At the elbow of a welding robot a cast room, 172 wide and 116 high inside, holds the leads of two sockets for the user's tools; this part closes it against spatter and splashes and carries the sockets. From the room's centre, with u across and v up, the flat rim reaches at least to u = ±106 and v = ±75 and has four M6 threads at (±94, ±62). The sockets screw in with an M20 × 1 thread at (−62, 30) and (−26, 30) and are held by that thread while plugs are pulled and turned; 400 a year.

A flat plate is enough, since the rim is flat. The sockets set its thickness: M20 × 1 gets five turns in 5 mm, where 2 mm sheet would give two. So it is S235, 5 thick, laser-cut, tapped and powder-coated with the threads masked. No bend or welded nut is needed.

The plate is a plain rectangle of 212 × 150, within the rim's outline, and laps it by 20 at the sides and 17 above and below, wide enough for a bead of liquid gasket. Four 6.6 mm holes match the M6 threads. Corners have a radius of 4, so that the coating holds on them.

The plate ends at u = 106, since past the rim there is nothing to close or to carry. Plate that stands out there can catch a hand or a tool's lead as the arm moves, and a tongue of 134 × 91, on to u = 240, would add 0.48 kg for no use.

The part in build123d (millimetres):

```python
"""Junction cover."""

import math
from collections import namedtuple
from build123d import *

CLINCH = {3: (4.2, 4.2, 12), 4: (5.4, 7.9, 11), 5: (6.4, 8.7, 11), 6: (8.7, 11, 4)}  # clinch nuts, and the M3 standoff: hole, body, height
CLEAR = {3: 3.4, 4: 4.5, 5: 5.5, 6: 6.6, 8: 9, 10: 11, 12: 13.5, 16: 17.5}


def corners(u, v):
    return [(u, v), (-u, v), (-u, -v), (u, -v)]


JUNCTION_HOLES = corners(94, 62)
Leg = namedtuple("Leg", "long shape holes windows", defaults=((), ()))
Clinch = namedtuple("Clinch", "d on_top", defaults=(True,))
Sheet = namedtuple("Sheet", "thick legs bends", defaults=((),))
PLATE = 5
USER_SOCKETS = [(-62, 30), (-26, 30)]


def rectangle(u0, u1, v0, v1, radius=0):
    return [(u0, v0, radius), (u1, v0, radius), (u1, v1, radius), (u0, v1, radius)]


def holes(places, d, u=0, v=0):
    return [(u + a, v + b, d) for a, b in places]


JUNCTION_COVER = Sheet(PLATE, [Leg(0, rectangle(-106, 106, -75, 75, 4), holes(JUNCTION_HOLES, CLEAR[6]) + holes(USER_SOCKETS, "M20x1"))])


def bent_corners(points):
    """For each corner (u, v[, radius]) of a closed outline: where its arc begins, its middle and where it ends."""
    flat, out = [Vector(p[0], p[1]) for p in points], []
    for k, (p, here) in enumerate(zip(points, flat)):
        back, on = (flat[k - 1] - here).normalized(), (flat[(k + 1) % len(flat)] - here).normalized()
        half = math.radians(back.get_angle(on)) / 2
        if len(p) > 2 and p[2]:
            reach = p[2] / math.tan(half)
            out.append((here + back * reach, here + (back + on).normalized() * (p[2] / math.sin(half) - p[2]), here + on * reach))
        else:
            out.append((here, None, here))
    return out


def outline(points):
    if sum(a[0] * b[1] - a[1] * b[0] for a, b in zip(points, points[1:] + points[:1])) < 0:
        points = points[::-1]
    arcs, edges = bent_corners(points), []
    for (a, middle, b), (following, _, _) in zip(arcs, arcs[1:] + arcs[:1]):
        if middle is not None:
            edges.append(Edge.make_three_point_arc(a, middle, b))
        if (following - b).length > 1e-6:
            edges.append(Edge.make_line(b, following))
    return Face(Wire(edges))


def pad(at, points, high, taper=0, mode=Mode.ADD):
    """Extrudes (u, v[, fillet]) from the plane, backwards if high is negative."""
    if high < 0:
        at, points = Plane(at.origin, at.x_dir, -at.z_dir), [(u, -v, *r) for u, v, *r in points]
    extrude(at * outline(points), abs(high), dir=at.z_dir, taper=taper, mode=mode)


def rod(at, d, start, end):
    return Solid.make_cylinder(d / 2, end - start, at.offset(start))


def leg_shape(leg):
    return leg.shape if isinstance(leg.shape, list) else rectangle(0, leg.long, -leg.shape, leg.shape)


def bend_axis(sheet, k, at):
    return Axis((at * Pos(sheet.legs[k].long, 0, 2 * sheet.thick if sheet.bends[k] > 0 else -sheet.thick)).position, Plane(at).y_dir * -math.copysign(1, sheet.bends[k]))


def leg_places(sheet):
    """Where each leg's underside lies once the piece is folded."""
    places = [Pos()]
    for leg, angle in zip(sheet.legs, sheet.bends):
        centre = 2 * sheet.thick if angle > 0 else -sheet.thick
        places.append(places[-1] * Pos(leg.long, 0, centre) * Rot(0, -angle, 0) * Pos(0, 0, -centre))
    return places


def thread_of(size):
    """Diameter and pitch of "M5" or "M20x1"."""
    d, _, pitch = size[1:].partition("x")
    return int(d), float(pitch) if pitch else None


def hole_size(d):
    return CLINCH[d.d][0] if isinstance(d, Clinch) else thread_of(d)[0] if isinstance(d, str) else d


sheet = JUNCTION_COVER

with BuildPart() as piece:
    for k, (leg, at) in enumerate(zip(sheet.legs, leg_places(sheet))):
        pad(Plane(at), leg_shape(leg), sheet.thick)
        for window in leg.windows:
            pad(Plane(at), window, sheet.thick, mode=Mode.SUBTRACT)
        if leg.holes:
            add([rod(Plane(at * Pos(u, v)), hole_size(d), 0, sheet.thick) for u, v, d in leg.holes], mode=Mode.SUBTRACT)
        if k < len(sheet.bends):
            span = [p[1] for p in leg_shape(leg) if p[0] == leg.long]
            revolve(at * (Plane.YZ.offset(leg.long) * outline(rectangle(min(span), max(span), 0, sheet.thick))), bend_axis(sheet, k, at), abs(sheet.bends[k]))

result = piece.part
```
